- Job: closes the gear room of a thin wing servo and holds the upper output bearing. 10,000 a year.
- Datum: lower seam z 0, x from mid-length, mm. Outline 23.5 x 8, corners R1.
- Bearing: 4 x 7 x 2 at x 5.9, underside at z 3.8. It takes up to 160 N sideways, and pulls on the spline.
- Spline: 3.9 dia, tip at z 9.0; horns need at least 2.5 of it outside.
- Gear pins: 0.79 dia at x -2.925, tip z 2.8; 0.99 dia at x 1.275, tip z 5.3. They locate this part, axes within 0.02.
- Gear stacks end at z 1.55 and 3.75 on those pins and need 0.05 end play. Wheels reach 6.9 dia.
- Frame pilots enter a room of 22.3 x 7.1, its corners cut 2.9 at 45° round the screws, up to 1.4 high.
- Screws: M1.2 at (±10.75, ±3), heads 1.8 dia x 0.9 seated at z 1.1, inside the outline.
- Keep it light.

A 7 mm bearing in an 8 mm part leaves walls of 0.49, which must stay stiff under 160 N. That calls for metal, and 6061-T6 keeps it light. It is milled and clear anodised, with the bearing seat and both pin sockets cut in one clamping so that their axes agree.

The bearing's ring is too thin to press, so its seat is 7.02 for bonding. The roof, 0.4 thick above it, takes a pull on the spline. A relief of 5.6 keeps the inner ring free, and a 4.5 opening clears the spline by 0.3.

The faces over the two gear stacks lie at z 1.6 and 3.8, which gives the 0.05 end play. Sockets 1.2 and 1.5 deep are drilled under size and broached, with 0.4 beyond for chips. Over the motor and between the pins the part is hollowed to a 0.5 roof to save mass.

Scallops 2.1 into each corner sink the screw heads and leave ledges 1.1 thick.

The model, in build123d:

```python
"""Top cover. Stands on z = 0 with its rim."""

import math
from collections import namedtuple
from build123d import *

case_l, case_w, corner_r = 23.5, 8, 1
bottom_h, frame_h, top_h = 6, 6.3, 6.2
z_frame = bottom_h
z_cover = z_frame + frame_h
z_roof = z_cover + top_h
edge_break, fine_break = 0.2, 0.1
scallop, scallop_r, scallop_edge_r, ledge_h = 2.1, 1.4, 0.25, 1.1
x_output, opening_d = 5.9, 4.5
wall = 0.45
end_wall = 0.6
floor = 0.5
room_l, room_w = case_l - 2 * end_wall, case_w - 2 * wall
upper_bevel = 2.9
rough_r, fine_r = 1.3, 0.8  # inside corners
lead_in, half_lead_in = 0.3, 0.15  # where a wall is too thin for the whole lead-in, both parts have half of it
screw_x, screw_y = case_l / 2 - corner_r, case_w / 2 - corner_r
screw_spots = [(i * screw_x, j * screw_y) for i in (-1, 1) for j in (-1, 1)]
screw_hole_d = 1.3
Gear = namedtuple("Gear", "module pressure_angle teeth shift thinning addendum", defaults=[0, 1])
first_pinion, second_wheel = Gear(0.15, 20, 11, 0.5, addendum=0.9), Gear(0.15, 20, 45, -0.5, 0.03)
fourth_pinion, output_wheel = Gear(0.25, 25, 11, 0.25), Gear(0.25, 25, 26, -0.25, 0.025, addendum=0.95)
x_pin_b = x_output - output_wheel.module * (fourth_pinion.teeth + output_wheel.teeth) / 2
x_pin_a = x_pin_b - second_wheel.module * (first_pinion.teeth + second_wheel.teeth) / 2
z_deck = 10.35
deck_gap = 0.25
thin_face, third_face, fourth_face, output_face = 0.4, 0.55, 1.2, 2.1
thin_gap, wheel_gap, end_play = 0.2, 0.15, 0.05  # end play and tilt take 0.11 of the gap over a thin wheel
z_wheel_1 = z_deck + deck_gap
z_wheel_2 = z_wheel_1 + thin_face + thin_gap
z_wheel_3 = z_wheel_2 + thin_face + thin_gap
z_wheel_4 = z_wheel_3 + third_face + wheel_gap
z_wheel_5 = z_wheel_4 + fourth_face + wheel_gap
z_bridge = z_wheel_5 + end_play
hub_h = 0.1
z_ceiling = z_wheel_5 + output_face + hub_h + end_play
bore_a = 0.8
bore_b = 1
pin_play = 0.01
socket_play = 0.01
socket_a = 1.5 * bore_a
socket_b = 1.5 * bore_b
chip_room = 0.4
sizing_stock = 0.1  # the pins' holes are drilled so much under and sized by a round broach
bridge_half = 1
upper_bearing = (4, 7, 2)
seat_play = 0.02
z_upper_seat = z_ceiling + upper_bearing[2]
upper_seat_d = upper_bearing[1] + seat_play
relief_d = 5.6
relief_h = 0.1
NEAR = 0.01
UP = (Align.CENTER, Align.CENTER, Align.MIN)


def case_plan():
    with BuildSketch(mode=Mode.PRIVATE) as plan:
        RectangleRounded(case_l, case_w, corner_r)
    return plan.sketch


def crown_plan():
    """The top cover above its screw ledges."""
    with BuildSketch(mode=Mode.PRIVATE) as plan:
        Rectangle(case_l, case_w)
        with GridLocations(case_l, case_w, 2, 2):
            RectangleRounded(2 * scallop, 2 * scallop, scallop_r, mode=Mode.SUBTRACT)
        fillet([v for v in plan.vertices() if abs(v.X) > case_l / 2 - NEAR or abs(v.Y) > case_w / 2 - NEAR], scallop_edge_r)
    return plan.sketch


def room_plan(bevel, radius, x0=-case_l, x1=case_l, inset=0):
    """The case's eight-sided room between x0 and x1, smaller all round by inset, with round corners."""
    with BuildSketch(mode=Mode.PRIVATE) as plan:
        Rectangle(room_l - 2 * inset, room_w - 2 * inset)
        chamfer(plan.vertices(), bevel - inset * (2 - math.sqrt(2)))
        with Locations(((x0 + x1) / 2, 0)):
            Rectangle(x1 - x0, 2 * case_w, mode=Mode.INTERSECT)
        fillet(plan.vertices(), radius)
    return plan.sketch


def slot_plan(x0, x1, width, radius=fine_r):
    with BuildSketch(mode=Mode.PRIVATE) as plan:
        with Locations(((x0 + x1) / 2, 0)):
            RectangleRounded(x1 - x0, width, radius)
    return plan.sketch


def between_pins_plan():
    """A pocket that leaves a bar across the case at each gear pin."""
    return slot_plan(x_pin_a + bridge_half, x_pin_b - bridge_half, room_w)


def seat_mouth_plan():
    """The MR74's seat leads in at both ends; at its sides the cover's walls guide the ring."""
    with BuildSketch(mode=Mode.PRIVATE) as plan:
        with Locations((x_output, 0)):
            SlotOverall(upper_seat_d + 2 * lead_in, upper_seat_d + seat_play)
    return plan.sketch


def cover_pockets():
    """The top cover's rooms and the heights that they reach: under the bridge, over the last mesh, over the motor, between the pins."""
    return [
        (room_plan(upper_bevel, rough_r), z_bridge),
        (room_plan(upper_bevel, rough_r, x0=x_pin_a + bridge_half), z_ceiling),
        (room_plan(upper_bevel, rough_r, x1=x_pin_a - bridge_half), z_roof - floor),
        (between_pins_plan(), z_roof - floor),
    ]


def socket_d(bore):
    return bore - pin_play + socket_play


with BuildPart() as cover:
    extrude(case_plan(), ledge_h)
    extrude(crown_plan(), top_h)
    chamfer(cover.faces().sort_by(Axis.Z)[-1].edges(), edge_break)
    for plan, z in cover_pockets():
        extrude(plan, z - z_cover, mode=Mode.SUBTRACT)
    chamfer(cover.faces().sort_by(Axis.Z)[0].inner_wires()[0].edges(), half_lead_in)
    with Locations((x_output, 0)):
        Cylinder(upper_seat_d / 2, z_upper_seat - z_cover, align=UP, mode=Mode.SUBTRACT)  # MR74 seat
        Cylinder(relief_d / 2, z_upper_seat + relief_h - z_cover, align=UP, mode=Mode.SUBTRACT)  # clears the inner ring
        Cylinder(opening_d / 2, top_h, align=UP, mode=Mode.SUBTRACT)
    chamfer(cover.faces().sort_by(Axis.Z)[-1].inner_wires()[0].edges(), fine_break)
    with BuildSketch(Plane.XY.offset(z_ceiling - z_cover)):
        add(seat_mouth_plan())
    extrude(amount=2 * lead_in, taper=45, mode=Mode.SUBTRACT)
    for x, z, bore, depth in ((x_pin_a, z_bridge, bore_a, socket_a), (x_pin_b, z_ceiling, bore_b, socket_b)):  # the pins' sockets
        with Locations((x, 0, z - z_cover)):
            Cylinder((bore - sizing_stock) / 2, depth + chip_room, align=UP, mode=Mode.SUBTRACT)
            Cylinder(socket_d(bore) / 2, depth, align=UP, mode=Mode.SUBTRACT)
            Cone(socket_d(bore) / 2 + half_lead_in, socket_d(bore) / 2, half_lead_in, align=UP, mode=Mode.SUBTRACT)
    with Locations(*screw_spots):
        Cylinder(screw_hole_d / 2, ledge_h, align=UP, mode=Mode.SUBTRACT)

result = cover.part
```
